The top corner of an outward-opening window pivots on this slider, which runs down a steel track and brakes it. Sizes in mm: down from the pivot, and up from the track's back.
- Track: 19.6 wide inside, floor at 1.2, lips' underside at 5.3, mouth 13 wide. A screw head, 8 across and 3.5 high, stands on the floor 16 down when the window is shut.
- Travel 44.6, ended by a bridge that stands 2 above the floor, 98.6 down.
- Sash arm: underside at 11.5, covering the track's middle to about 20 down. Its 4.5 rivet has a head 8.5 across, from 6.7 to 7.9 up.
- Brake: an M5 screw in a brass insert, 6 x 6, presses a pad, 8 x 2, on the floor with 150 N. It must be adjustable with the window fitted.
- Pivot load 120 N. Outdoors, unlubricated.
- 10,000 a year.

It has to slide dry on steel, outdoors, for years. Acetal does that, and injection moulding gives the stepped shape in one shot.

The body is 19.2 mm wide and 62 mm long, so it meets the end bridge after exactly 44.6 mm. It runs under the track's lips, and the brake's thrust presses it up against them, so pad and shoe both rub. A tunnel 8.8 mm wide lets the upper half pass over the track's screw head.

The pivot boss reaches up to the arm and gives the rivet 3.5 mm of bearing: 120 N over 4.5 x 3.5 mm is 7.6 MPa. Its 4.7 mm hole leaves 0.2 mm of play.

The brake screw stands 45 mm down, beyond the arm, where a key reaches it. Its insert goes in from the pad's side, against a 2 mm shoulder. The screw's thrust then seats the insert instead of pushing it out.

CAD program (FreeCAD, mm):

```python
"""Shoe."""

import math

import FreeCAD as App
import Part
from FreeCAD import Vector

SASH_GAP = 15

PLAY = 0.2
PACKER_T = 1
HINGE_H = SASH_GAP - PACKER_T
ARM_T = 2.5
COLLAR_T = 1
TRACK_W = 22
TRACK_H = 6.5
TRACK_T = 1.2
TRACK_HEAD = (8, 3.5)
SHOE_X, SHOE_Z, BOSS_D, GRUB_X, GRUB_BOSS, PAD_D, PAD_T = (-8, 54), 2.1, 12.4, 45, 12, 8, 2
GRUB_D = 5
TUNNEL_X, SPINE_H = 23, 7  # the shoe bridges the track's top screw
INSERT_D, INSERT_L, INSERT_Z, GRUB_HOLE = GRUB_D + 1, 6, TRACK_T + PAD_T + PLAY / 2, GRUB_D + PLAY  # the friction screw's brass insert is heat-set from the pad's side, so the screw's thrust holds it on its shoulder
SASH_ARM_Z = HINGE_H - ARM_T
SHORT_RIVET = dict(head=(8.5, 1.2), shoulder=(4.5, ARM_T + COLLAR_T + 0.1), tail=(3.2, ARM_T), upset=(5.2, 1))
PIVOT_HOLE = 4.7


def inset(height, taper=1):
    return height * math.tan(math.radians(taper))


def drill(x, d, deep):
    return Part.makeCylinder(d / 2, deep, Vector(x, 0, 0))


def strip(x, width, z, top, taper=1):
    i = inset(top - z, taper)
    y = width / 2
    # a wedge narrows along its Y, so it is stood up to narrow along Z
    wedge = Part.makeWedge(x[0], z, -y, -y + i, x[0] + i, x[1], top, y, y - i, x[1] - i)
    return wedge.rotated(Vector(0, 0, 0), Vector(1, 0, 0), 90)


def boss(x, d, z, top):
    return Part.makeCone(d / 2, d / 2 - inset(top - z), top - z, Vector(x, 0, z))


lip, rivet_head = TRACK_H - TRACK_T, SASH_ARM_Z - SHORT_RIVET["shoulder"][1]

shoe_w = TRACK_W - 2 * (TRACK_T + PLAY)
draft = inset(lip - 1 - SHOE_Z)
shoe = strip(SHOE_X, shoe_w, SHOE_Z, lip - 1).fuse(
    strip((SHOE_X[0] + draft, SHOE_X[1] - draft), shoe_w - 2 * draft, lip - 1, lip, taper=45)
)
shoe = (
    shoe.fuse(boss(0, BOSS_D, lip, SASH_ARM_Z - 0.05))
    .fuse(boss(GRUB_X, GRUB_BOSS, lip, SASH_ARM_Z - PLAY))
    .fuse(strip((SHOE_X[0] + 1.1, TUNNEL_X + 2), BOSS_D - 1, lip, SPINE_H))
    .cut(strip((SHOE_X[0] - 1, TUNNEL_X), TRACK_HEAD[0] + 0.8, SHOE_Z, TRACK_T + TRACK_HEAD[1] + 0.3))
    .cut(boss(0, SHORT_RIVET["head"][0] + 0.6, SHOE_Z, rivet_head + 0.05))
    .cut(drill(0, PIVOT_HOLE, HINGE_H))
)
for d, deep in ((PAD_D + PLAY, INSERT_Z), (INSERT_D, INSERT_Z + INSERT_L), (GRUB_HOLE, HINGE_H)):
    shoe = shoe.cut(drill(GRUB_X, d, deep))

result = shoe.removeSplitter()
Part.show(result)
```
